This is the bass half of a guitar's top, glued to its twin along the centre line; we need 12 a year. From the tail, the body's outline turns 12° at R 320 mm, 76° at R 106 and 41° at R 170, runs straight for 21, turns back 67° at R 58, then turns 22° at R 180 and 96° at R 80, ending square to the centre line at 454; its outer 1.5 mm belongs to a binding, and the next 9.5 mm to an inlaid border 1.5 mm deep. Centred 299 mm from the tail are an 82 mm soundhole, a trim ring out to radius 43.1, an inlaid ring of radii 43.5 to 65 and a thin line of radii 67.5 to 68.5, all 1.5 mm thick and flush, while the strings pull a bridge toward the neck with 715 N, 11 mm above the face, and braces glued beneath share that load.

The top has to be light enough to sound and still carry 715 x 11 = 7.9 N m of rocking from the bridge, with braces to help. Spruce with its grain along the body suits that, at 2.5 mm. The flush inlays are 1.5 mm deep, so 1 mm of spruce remains beneath them, enough as a glue floor where rings and linings back it up.

All recesses open to the face, so the router cuts them with the thin board taped down once. The ledge for the border runs right round, 11 mm in from the body's outline. Between the inlaid ring and the thin line I leave a land of spruce from radius 65.1 to 67.4, so each has its own wall to be glued against, with 0.1 mm for glue. Just inside the border a shallow hollow, 0.8 mm deep, thins the top to 1.7 mm and lets its edge flex more easily.

CAD program (CadQuery, mm):

```python
"""Bass soundboard."""

from math import copysign, cos, radians, sin
import cadquery as cq

RIM = [(320, 6), (320, 6), (106, 76), (170, 41), (21, 0), (58, -67), (180, 22), (80, 96)]
WALL = 2.5  # soundboard, back and sides
BINDING_T = 1.5
PURFLING_T, CHANNEL_W, VENEER = 1.5, 6.5, 1.5  # two lines, with the border's shells in mastic between them
CHANNEL_INSET = BINDING_T + PURFLING_T
LEDGE_INSET = CHANNEL_INSET + CHANNEL_W + PURFLING_T
SCOOP_INSET, SCOOP_R, SCOOP_DEPTH = 16, 9.5, 0.8
HOLE_Y, HOLE_R = 299, 41
ROSETTE_R = (43.5, 65)
LINE_R, LINE_W = 68, 1
FIT = 0.1  # glue line


def rim(inset):
    """The treble half of the body's outline, so far inside the edge, edge by edge from the tail."""
    x, y, way = 0, inset, 0
    path = cq.Workplane("XY").moveTo(x, y)
    for size, turn in RIM:
        start = radians(way)
        if turn:
            r = copysign(size, turn) - inset  # negative where the outline turns clockwise
            cx, cy = x - r * sin(start), y + r * cos(start)
            mid, end = radians(way + turn / 2), radians(way + turn)
            x, y = cx + r * sin(end), cy - r * cos(end)
            path = path.threePointArc((cx + r * sin(mid), cy - r * cos(mid)), (x, y))
        else:
            x, y = x + size * cos(start), y + size * sin(start)
            path = path.lineTo(x, y)
        way += turn
    return path.lineTo(0, y)


def half_plate(inset, thickness):
    return rim(inset).close().extrude(-thickness)


# the plate, with a ledge around it for the purfling and the border
top = half_plate(BINDING_T, WALL - VENEER).translate((0, 0, -VENEER))
top = top.union(half_plate(LEDGE_INSET, VENEER))

scoop = (
    cq.Workplane("YZ")
    .center(SCOOP_INSET, SCOOP_R - SCOOP_DEPTH)
    .circle(SCOOP_R)
    .sweep(rim(SCOOP_INSET).wire())
)
top = top.cut(scoop)

# the line's groove, the rosette's recess and the soundhole
rosette = cq.Workplane("XY", origin=(0, HOLE_Y, 0))
line = (
    rosette.circle(LINE_R + LINE_W / 2 + FIT)
    .circle(LINE_R - LINE_W / 2 - FIT)
    .extrude(-VENEER)
)
recess = cq.Workplane("XY", origin=(0, HOLE_Y, 0)).circle(ROSETTE_R[1] + FIT).extrude(-VENEER)
hole = cq.Workplane("XY", origin=(0, HOLE_Y, 0)).circle(HOLE_R).extrude(2 * WALL, both=True)
top = top.cut(line).cut(recess).cut(hole)

result = top.mirror("YZ")
```
